Between a microscope stage's fixed bed and its moving top goes a member that travels ±25 mm in y on the bed and lets the top travel ±35 mm in x. Origin: optical axis, z from the bed's underside. The bed's face is at 12.5 and the top's at 27.5. Two 7 mm rails stand on the bed at x = -80 and 76; two hang from the top at y = -76 and 86. Rail seats are at z = 12 and 28. Each rail is 190 long, centred, and 4.8 high, with carriages 22.5 long, 17 wide and 8 high from the rail's seat, at y = ±55 and x = ±45 respectively, each with four M2 threads, 8 apart along the rail and 12 across it. Objectives sweep a 32 mm radius about x = 20. A 5 mm control shaft passes at (-145, -85), its bracket held by M3 threads at (-146.5, -95.5) and (-146.5, -74.5). M4 stop screws go at (96, 60) and (-113, 0). 300 a year.

Only 15 mm separates bed and top, so the carriages must sink into this part. I mill it from aluminium plate, 14 mm thick, with 0.5 mm of air above and below.

Pockets 7 mm deep are cut from both faces. The two sets don't overlap in plan, so both have their floors at z = 20, with 7 mm of metal behind them. Counterbores in that metal leave 2.9 mm under the heads, and M2 x 5 screws enter the carriages by 2.1 mm.

On one rail of each axis the carriages butt against a pocket wall, which sets the direction. The other rail's pockets have 0.5 mm on each side, so its carriages can settle before they are tightened. Channels 9 mm wide clear the rails.

The opening is 80 x 126 mm: at the end of y travel the objectives still have 6 mm. A shallow well on the left saves weight.

The part in CadQuery (millimetres):

```python
"""Stage saddle."""

import cadquery as cq


def both(half, middle=0):
    """From one side to the other."""
    return (middle - half, middle + half)


def grid(xs, ys):
    return [(x, y) for x in xs for y in ys]


METRIC = {2: (0.4, 2.4, 3.8, 4.3), 2.5: (0.45, 2.9, 4.5, 5.2), 3: (0.5, 3.4, 5.5, 6.2), 4: (0.7, 4.5, 7, 7.8),
          5: (0.8, 5.5, 8.5, 9.5), 6: (1, 6.6, 10, 11), 8: (1.25, 9, 13, 14.5), 10: (1.5, 11, 16, 17.5)}
RAIL_H = 4.8
GUIDE_H = 8
RAIL_W = 7
CARRIAGE_W = 17
PLATE_T = 5
PLATE_SINK = 2.1
TURRET_X = 20
STAGE_HALF = 100
STAGE_X = (-150, 138)
BED_T = 13
SADDLE_TOP = 27
STAGE_GAP = 0.5
WAY_SEAT = 0.5
WAY_L = 190
BED_TOP = BED_T - STAGE_GAP
TOP_UNDER = SADDLE_TOP + STAGE_GAP
SADDLE_WELL = 22
Y_WAYS, X_WAYS = (-80, 76), (-76, 86)  # x of the lower ways, y of the upper ones
Y_SEAT, X_SEAT = BED_TOP - WAY_SEAT, TOP_UNDER + WAY_SEAT
Y_SPREAD, X_SPREAD = both(55), both(45)
STAGE_TRAVEL = (70, 50)
STALK = (-145, -85)
STALK_D = 5
STALK_SCREWS = grid([-1.5], both(10.5))
Y_STOP, X_STOP = (-113, 0), (96, 60)  # two screws in the saddle


def shifted(spots, by):
    return [(x + by[0], y + by[1]) for x, y in spots]


def block(xs, ys, zs, r, spots=((0, 0),)):
    """A block between limits, with its upright edges rounded, repeated at each spot."""
    return (
        cq.Workplane("XY", origin=(sum(xs) / 2, sum(ys) / 2, zs[0]))
        .pushPoints(spots)
        .rect(xs[1] - xs[0], ys[1] - ys[0])
        .extrude(zs[1] - zs[0])
        .edges("|Z")
        .fillet(r)
    )


saddle = block((STAGE_X[0] - 3, STAGE_X[1]), both(STAGE_HALF), (BED_T, SADDLE_TOP), 3)
saddle = saddle.cut(block(both(40, TURRET_X), both(63), (BED_T, SADDLE_TOP), 20))
saddle = saddle.cut(block((-134, -94), both(58), (SADDLE_WELL, SADDLE_TOP), 12))  # lightens it

# grooves for the rails
way_span = (-WAY_L / 2 - STAGE_TRAVEL[0] / 2 - 6, STAGE_X[1] + 6)
rail_span = both(RAIL_W / 2 + 1)
saddle = saddle.cut(block(rail_span, way_span, (Y_SEAT, Y_SEAT + RAIL_H + 0.5), 4, [(x, 0) for x in Y_WAYS]))
saddle = saddle.cut(block(way_span, rail_span, (X_SEAT - RAIL_H - 0.5, X_SEAT), 4, [(0, y) for y in X_WAYS]))

# pockets for the carriages, the first way of each pair set 0.5 aside
carriage_span = both(CARRIAGE_W / 2 + 0.5)
y_pockets = grid((Y_WAYS[0] - 0.5, Y_WAYS[1]), Y_SPREAD)
x_pockets = grid(X_SPREAD, (X_WAYS[0] - 0.5, X_WAYS[1]))
saddle = saddle.cut(block(carriage_span, both(14), (Y_SEAT, Y_SEAT + GUIDE_H), 3.2, y_pockets))
saddle = saddle.cut(block(both(14), carriage_span, (X_SEAT - GUIDE_H, X_SEAT), 3.2, x_pockets))

# carriage screws: the lower carriages from above, the upper ones from below
wall = (SADDLE_TOP - BED_T) / 2
sink = wall - PLATE_T + PLATE_SINK
y_screws = [p for at in grid(Y_WAYS, Y_SPREAD) for p in shifted(grid(both(6), both(4)), at)]
x_screws = [p for at in grid(X_SPREAD, X_WAYS) for p in shifted(grid(both(4), both(6)), at)]
under = cq.Workplane("XY", origin=(0, 0, BED_T))
saddle = saddle.cut(under.pushPoints(x_screws).circle(METRIC[2][1] / 2).extrude(wall))
saddle = saddle.cut(under.pushPoints(x_screws).circle(METRIC[2][3] / 2).extrude(sink))

result = (
    saddle.copyWorkplane(cq.Workplane("XY", origin=(0, 0, SADDLE_TOP)))
    .pushPoints(y_screws)
    .cboreHole(METRIC[2][1], METRIC[2][3], sink, wall)
    .pushPoints([STALK])
    .hole(STALK_D + 0.03)
    .pushPoints(shifted(STALK_SCREWS, STALK))
    .cboreHole(METRIC[3][1], METRIC[3][3], 4)
    .pushPoints([X_STOP, Y_STOP])
    .hole(4)
)
```
